One rod in each track tensioner of a crawler is both the piston of a grease cylinder and the core that holds two recoil springs compressed. Measured forward from the cylinder's floor, with the rod's rear end at 50 mm, the seal for a 45 mm piston sits at 105 to 113 mm and the mouth is at 125 mm. The rear spring seat's back is at 180 mm. The front seat's end face is at 528 mm, and the yoke plate fixed to that seat ends at 575 mm. An 8 mm washer and an M20 lock nut, 24 mm high, hold the plate against 24.3 kN. The yoke may recoil 25 mm, at 33.3 kN, and then must stop. The inner spring leaves 33 mm inside. The rod travels 50 mm back, and up to 45 mm forward at the extreme. Mud reaches the mouth; 200 a year.

The rod is turned in one piece from 42CrMo4, 571 mm long. Its piston is 130 mm long, ground and hard chromed against rust and mud. Drawn right back, it still stands 5 mm out of the mouth, so the spring seat never hits the cylinder. At the forward extreme its full diameter still reaches 6 mm past the seal's groove. The piston's front face carries the rear seat.

Ahead of it the rod is 30 mm thick, which passes inside the inner spring, and it steps down to 24 mm at 453 mm from its rear end. That step meets the front seat after 25 mm of recoil.

A second shoulder, at 525 mm, stops the washer, so the nut is tightened home and the spring preload is right. The nut can't draw the springs down itself: the inner one is 74 mm longer when free, and the thread is only 34 mm long. A press must hold both springs down before the nut goes on, and again before it comes off, or they fly apart with 24.3 kN. Besides the nut's own tightening, the M20 thread bears 24.3 kN / 245 mm² = 99 MPa. A 5 mm cross hole beyond the nut takes a locking pin. A 22 mm hexagon socket in the piston's end holds the rod while the nut is turned.

The part in build123d (millimetres):

```python
"""Tension rod. Its rear end lies on z = 0, 50 mm ahead of the cylinder's floor, and z points forward.
The names in _Y are places along the crawler, where the cylinder's floor is at 990."""

import math
from build123d import *

ADJUST, RECOIL = (-50, 20), 25
BULKHEAD_Y = 930
YOKE_Y = 1540
YOKE_T = 25
CYLINDER_L = 185
CYLINDER_DEEP = 125
RAM_D, RAM_LEAD, PISTON_PLAY = 45, 4, 0.08
SPRING_L = 350
SEAT_T = 10
SEAT_SPIGOT = 12
SPRING_Y = YOKE_Y - SEAT_T - SPRING_L
ROD_Y = BULKHEAD_Y + CYLINDER_L - CYLINDER_DEEP - ADJUST[0]
ROD_MID_D, ROD_STEM_D, ROD_M, ROD_THREAD, ROD_TIP_D, ROD_TIP = 30, 24, 20, 34, 16, 12
PISTON_L = SPRING_Y - SEAT_T - ROD_Y
ROD_STOP = YOKE_Y - SEAT_T - SEAT_SPIGOT - RECOIL - ROD_Y
ROD_SHOULDER = YOKE_Y + YOKE_T - ROD_Y
ROD_L = ROD_SHOULDER + ROD_THREAD + ROD_TIP
KEY_AF, KEY_DEEP, KEY_PILOT = 22, 20, 26
NUT_PIN_D = 5
NUT_PIN_Z = ROD_SHOULDER + ROD_THREAD + 3


def tan(degrees):
    return math.tan(math.radians(degrees))


def outline(*corners):
    """A closed outline through (x, y) or (x, y, corner radius)."""
    with BuildSketch() as shape:
        with BuildLine():
            Polyline(*[c[:2] for c in corners], close=True)
        make_face()
        for c in corners:
            if len(c) == 3:
                fillet(shape.vertices().sort_by_distance((*c[:2], 0))[0], c[2])
    return shape.sketch


def half_section(*corners):
    """An outline of (radius, z) corners, to be revolved about z."""
    return Plane.XZ * outline(*corners)


piston, thread_end = (RAM_D - PISTON_PLAY) / 2, ROD_SHOULDER + ROD_THREAD
with BuildPart() as rod:
    revolve(half_section((0, 0), (piston - 1.5, 0), (piston, RAM_LEAD), (piston, PISTON_L), (ROD_MID_D / 2, PISTON_L), (ROD_MID_D / 2, ROD_STOP),
                         (ROD_STEM_D / 2, ROD_STOP), (ROD_STEM_D / 2, ROD_SHOULDER), (ROD_M / 2, ROD_SHOULDER), (ROD_M / 2, thread_end - 2), (ROD_TIP_D / 2, thread_end),
                         (ROD_TIP_D / 2, ROD_L - 1), (ROD_TIP_D / 2 - 1, ROD_L), (0, ROD_L)))
    revolve(half_section((0, 0), (KEY_AF / 2, 0), (KEY_AF / 2, KEY_PILOT), (0, KEY_PILOT + KEY_AF / 2 * tan(20))), mode=Mode.SUBTRACT)
    with BuildSketch():
        RegularPolygon(KEY_AF / 2, 6, major_radius=False)
    extrude(amount=KEY_DEEP, mode=Mode.SUBTRACT)
    with Locations(Plane(origin=(0, 0, NUT_PIN_Z), z_dir=(0, 1, 0))):
        Hole(NUT_PIN_D / 2)

result = rod.part
```
